In an oil-mist lubricator this insert makes the suction that draws oil at low air flow, and lets high flow pass beside it. Datum: pipe axis, with x = 0 at the drip nozzle and x positive downstream.

- Housing bore 38, entered from upstream; stop shoulder at x = 17.5, with an opening of about 34 beyond it.
- An oil groove in the bore, from x = −10.7 to −6.2, must be sealed on both sides.
- Drip nozzle: 5.9 diameter, from above through a hole of 6 in the housing, ending 16 above the axis. It is fitted last.
- Keyway 4.5 wide at the bottom of the bore, beyond the shoulder.
- Rubber flap, 3 thick: its rim is 38 across and its hole 10, centred 10.5 above the axis. It is to be gripped to 2.5 above a line 4 above the axis. Below that line a 32 mm tongue swings downstream.
- Oil mist, 5 to 50 °C. 3,000 a year.

Small and large flows need separate paths, so the insert is a tube with a small venturi hanging in its upper half and an open window below. Acetal resists oil and moulds accurately, with walls mostly 2.5 to 3 mm.

The tube is 37.7 mm outside. Two grooves for 35.5 × 1.5 O-rings sit just upstream and downstream of the housing's oil groove. The second ends 0.95 mm short of the nozzle's hole.

The small bore narrows from 7 to 5 mm and widens again. Its throat lies 2 mm upstream of the 3 mm drip hole, so oil falls in where the pressure is low.

A 30 mm window in the end wall passes the main flow. A 9.8 mm boss carries the flap. Around the tongue a 2.5 mm lip meets the shoulder and sets the flap's grip.

A 4 mm key at the bottom fixes the angle. It brings a 6 mm socket under the nozzle, which then locks the insert in place.

CAD program (CadQuery, mm):

```python
"""Venturi, drawn along z, which is the brief's x (downstream), with -x up."""

import math

import cadquery as cq


class Ring:
    """An O-ring and the room that it takes."""

    def __init__(self, bore, cord):
        self.bore, self.cord = bore, cord

    width = property(lambda s: 1.5 * s.cord)


PLASTIC_WALL = 2.5
VENTURI_D = 38
VENTURI_FROM = -14.5
VENTURI_TO = 15
VENTURI_WINDOW = 30
VENTURI_PLAY, VENTURI_RING, VENTURI_RINGS_X = 0.3, Ring(35.5, 1.5), (-13, -6.2)  # on both sides of the oil groove, and short of the drip nozzle's hole
JET_Z, JET_D, JET_WEB, JET_THROAT, JET_MOUTH, DRIP_D, NOSE_D, NOSE_Z = 10.5, 11, 9, 5, 7, 3, 6, 16
THROAT_X = -2
FLAP_T, FLAP_GRIP, TONGUE_D, TONGUE_Z, FLAP_HOLE = 3, 2.5, 32, 4, 10
KEY_W = 4
KEY_H = 3


def turned(*points):
    """A solid about z from its half section (r, z)."""
    return cq.Workplane("XZ").polyline(points).close().revolve(360, (0, 0, 0), (0, 1, 0))


def cored(outline):
    """The solid between an outline and the axis."""
    return turned((0, outline[0][1]), *outline, (0, outline[-1][1]))


def groove(root, z, width):
    return turned((root / 2, z), (root / 2 + 6, z), (root / 2 + 6, z + width), (root / 2, z + width))


FLAP_X = VENTURI_TO + FLAP_GRIP  # the shoulder that the flap's rim and the venturi's lip lie on


def jet():
    """The small venturi's bore."""
    return cored([(JET_MOUTH / 2, VENTURI_FROM), (JET_THROAT / 2, THROAT_X), (JET_MOUTH / 2, VENTURI_TO + FLAP_T)]).translate((-JET_Z, 0, 0))


r = (VENTURI_D - VENTURI_PLAY) / 2
inside, end_wall = r - 3, VENTURI_TO - PLASTIC_WALL

# the lip round the tongue stops on the housing's shoulder, and its key sets the socket under the drip nozzle's hole
key_top = KEY_W / 2 - KEY_H / math.tan(math.radians(80))
key = (
    cq.Workplane("YZ", origin=(0.3 - TONGUE_Z, 0, 0))
    .polyline([(-KEY_W / 2, FLAP_X), (KEY_W / 2, FLAP_X), (key_top, FLAP_X + KEY_H), (-key_top, FLAP_X + KEY_H)])
    .close()
    .extrude(VENTURI_D)
)
lip = (
    cq.Workplane("YZ", origin=(0.3 - TONGUE_Z, 0, 0))
    .center(0, VENTURI_TO + FLAP_GRIP / 2)
    .rect(VENTURI_D, FLAP_GRIP)
    .extrude(VENTURI_D)
    .union(key)
    .intersect(turned((TONGUE_D / 2 + 0.8, VENTURI_TO), (r - 0.3, VENTURI_TO), (r - 0.4, FLAP_X + KEY_H), (TONGUE_D / 2 + 0.9, FLAP_X + KEY_H)))
)

venturi = (
    turned((inside, VENTURI_FROM), (r, VENTURI_FROM), (r, VENTURI_TO - 1), (r - 0.3, VENTURI_TO), (VENTURI_WINDOW / 2 + 0.1, VENTURI_TO),
           (VENTURI_WINDOW / 2, end_wall), (inside - 0.3, end_wall))
    .edges("%CIRCLE")
    .filter(lambda e: abs(e.radius() - (inside - 0.3)) < 1e-3)
    .fillet(0.4)
    .union(lip)
)

# the small venturi hangs from the top
web_x = -math.sqrt(JET_D**2 - JET_WEB**2) / 2  # where the web meets the small venturi's round body
hanging = (
    cq.Workplane(cq.Plane((-JET_Z, 0, end_wall), (1, 0, 0), (0, 0, -1)))
    .moveTo(-6.5, -JET_WEB / 2)
    .lineTo(web_x, -JET_WEB / 2)
    .threePointArc((JET_D / 2, 0), (web_x, JET_WEB / 2))
    .lineTo(-6.5, JET_WEB / 2)
    .close()
    .extrude(end_wall - VENTURI_FROM, taper=0.6)
)
head = cq.Workplane("XY", origin=(-JET_Z, 0, end_wall)).circle(JET_D / 2).extrude(PLASTIC_WALL)
spigot = cq.Workplane("XY", origin=(-JET_Z, 0, end_wall)).circle(FLAP_HOLE / 2 - 0.1).extrude(PLASTIC_WALL + FLAP_T)  # carries the flap
venturi = venturi.union(hanging).union(head).union(spigot)

venturi = venturi.cut(jet())
for x in VENTURI_RINGS_X:
    venturi = venturi.cut(groove(VENTURI_RING.bore, x, VENTURI_RING.width))

# cores out the wall over the small venturi
core_h = end_wall - NOSE_D / 2 - 1.5
core = (
    cq.Workplane("YZ", origin=(-r, 0, NOSE_D / 2 + 1.5 + core_h / 2))
    .placeSketch(cq.Sketch().rect(JET_WEB - 2, core_h).vertices().fillet(1.5))
    .extrude(PLASTIC_WALL, taper=3)
)
venturi = venturi.cut(core)

# the drip nozzle stands in this socket and locks the venturi
socket = cq.Workplane("YZ", origin=(-r, 0, 0)).circle(NOSE_D / 2).extrude(r - NOSE_Z + 0.3)
drip = cq.Workplane("YZ", origin=(-r, 0, 0)).circle(DRIP_D / 2).extrude(r - JET_Z)
venturi = venturi.cut(socket).cut(drip)

result = venturi
```
